One end of a bay that holds 230 V equipment must be closed, earthed, and passed by cables. The bay is a folded metal plate, 686 mm high inside, whose back is the datum for depth; a door closes it at 198 mm. The plate runs 20 mm past the wall's inner face and has 4.2 mm rivet holes there, 12 mm from that face: five in its back, at mid-height and 150 and 300 mm above and below it, and two each in its top and bottom, 40 and 140 mm deep. Two ribs on the door, 40 mm high and 6 mm thick, pass 280 mm above and below mid-height. A cable entry plate for a 36 x 112 mm opening, with M5 screws at 32 x 130 mm, is centred 143 mm deep and 179 mm above mid-height. Two M16 cable glands sit 22 mm deep, 284 and 319 mm above mid-height. The rig needs one a year, for indoor use.

The wall has to be metal and in sound contact with the plate, so I use bare 1.5 mm 5052-H32, which folds well. The laser cuts all openings in the flat.

It is 686 mm high and 197 mm deep, which leaves 1 mm to the door. Flanges of 20 mm at the back, top and bottom lie against the plate. Nine 4.2 mm rivet holes, five at the back and two each at top and bottom, fix the wall and bond it to earth along its edges.

On the door's side a 12 mm rim stiffens the free edge. It stops at two notches, 44 mm high and 7 mm deep, which clear the ribs by 2 mm.

The 36 x 112 mm opening has rounded corners and four 5.5 mm holes for the entry plate. The glands have 16.4 mm holes. Leads are therefore held at the wall and never touch a cut edge.

CAD program (CadQuery, mm):

```python
"""Front end wall. x is the depth from the inner face of the plate's back, y runs down from the bay's mid-height, and z points out of the bay from the wall's inner face."""

import cadquery as cq

CELL = 20
M5_CLEAR = 5.5
RIVET_HOLE = 4.2
POST_L = 1500
CASTOR_H = 70
FOOT_T = 6
BASE_Z = CASTOR_H + FOOT_T
LOW_RAIL_Z = BASE_Z + CELL
MID_RAIL_Z = BASE_Z + POST_L / 2
PANEL_GAP = 2
RIB_W = 40
RIB_T = 6
RIB_IN = 85
HINGE_Z = (LOW_RAIL_Z + RIB_IN, MID_RAIL_Z - RIB_IN)
CUT_OUT_R = 1.8
GLAND_HOLE = 16.4
PLATE_T = 2
BAY_DEEP = 180
BAY_GAP = 1
END_T, END_FLANGE, END_RIM, RIVET_IN, RIVETS_UP, RIVET_LIFTS = 1.5, 20, 12, 12, (-300, -150, 0, 150, 300), (40, 140)
PLATE_Y0 = LOW_RAIL_Z + CELL
PLATE_Y1 = MID_RAIL_Z - CELL
BAY_MIDDLE = (PLATE_Y0 + PLATE_Y1) / 2
BAY_FRONT = BAY_DEEP + CELL - BAY_GAP
ENTRY_AT = (640, 143)
ENTRY_CUT = (36, 112)
ENTRY_PITCH = (32, 130)
BAY_GLANDS = [(780, 22), (745, 22)]  # height above the floor, and depth from the plate's back, of the mains lead and the control lead


def fold(start, end, height, t):
    """A flange to the right of a line on a sheet of thickness t, bent up to a height over all, with an inner radius of t."""
    run = cq.Vector(*end) - cq.Vector(*start)
    plane = cq.Plane(origin=(*end, 0), xDir=run.cross(cq.Vector(0, 0, 1)), normal=run * -1)
    return (
        cq.Workplane(plane)
        .moveTo(-t, 0)
        .lineTo(0, 0)
        .tangentArcPoint((2 * t, 2 * t), relative=False)
        .lineTo(2 * t, height)
        .lineTo(t, height)
        .lineTo(t, 2 * t)
        .tangentArcPoint((0, t), relative=False)
        .lineTo(-t, t)
        .close()
        .extrude(run.Length)
    )


def corners_of(w, h, x, y):
    return [(x + sx * w / 2, y + sy * h / 2) for sx in (-1, 1) for sy in (-1, 1)]


def in_end(level, lift):
    """A place on the wall, from its height above the floor (level) and its depth from the plate's back (lift); y runs down from the bay's middle."""
    return lift, BAY_MIDDLE - level


END_DEEP, END_HALF, END_BEND = BAY_FRONT - PLATE_T, (PLATE_Y1 - PLATE_Y0) / 2 - PLATE_T, 2 * END_T
RIB_Y, RIB_ROOM, RIB_LIFT = HINGE_Z[1] - BAY_MIDDLE, RIB_W / 2 + PANEL_GAP, END_DEEP + BAY_GAP - RIB_T - PANEL_GAP  # notches for the door's ribs
END_EDGE = [
    (END_DEEP - END_BEND, RIB_Y - RIB_ROOM),
    (RIB_LIFT, RIB_Y - RIB_ROOM),
    (RIB_LIFT, RIB_Y + RIB_ROOM),
    (END_DEEP, RIB_Y + RIB_ROOM),
    (END_DEEP, END_HALF - END_BEND),
    (END_BEND, END_HALF - END_BEND),
]
END_OUTLINE = END_EDGE + [(x, -y) for x, y in reversed(END_EDGE)]
END_FOLDS = [
    ((END_DEEP - END_BEND, RIB_ROOM - RIB_Y), END_EDGE[0], END_RIM),
    ((END_BEND, END_HALF - END_BEND - 1), (END_BEND, 1 + END_BEND - END_HALF), END_FLANGE),
    ((END_BEND + 1, END_BEND - END_HALF), (END_DEEP, END_BEND - END_HALF), END_FLANGE),
    ((END_DEEP, END_HALF - END_BEND), (END_BEND + 1, END_HALF - END_BEND), END_FLANGE),
]
ENTRY_MIDDLE = in_end(*ENTRY_AT)
ENTRY_SCREWS = corners_of(*ENTRY_PITCH, *ENTRY_MIDDLE)
FRONT_END_HOLES = {M5_CLEAR: ENTRY_SCREWS, GLAND_HOLE: [in_end(*at) for at in BAY_GLANDS]}


wall = cq.Workplane("XY").polyline(END_OUTLINE).close().extrude(END_T)
for d, places in FRONT_END_HOLES.items():
    wall = wall.cut(cq.Workplane("XY").pushPoints(places).circle(d / 2).extrude(END_T))
for flange in END_FOLDS:
    wall = wall.union(fold(*flange, END_T))

back_rivets = cq.Workplane("YZ").pushPoints([(y, RIVET_IN) for y in RIVETS_UP]).circle(RIVET_HOLE / 2).extrude(END_T)
side_rivets = (
    cq.Workplane("XZ")
    .pushPoints([(x, RIVET_IN) for x in RIVET_LIFTS])
    .circle(RIVET_HOLE / 2)
    .extrude(END_HALF, both=True)
)
entry = cq.Workplane("XY").moveTo(*ENTRY_MIDDLE).rect(*ENTRY_CUT).extrude(END_T).edges("|Z").fillet(CUT_OUT_R)

result = wall.cut(back_rivets).cut(side_rivets).cut(entry)
```
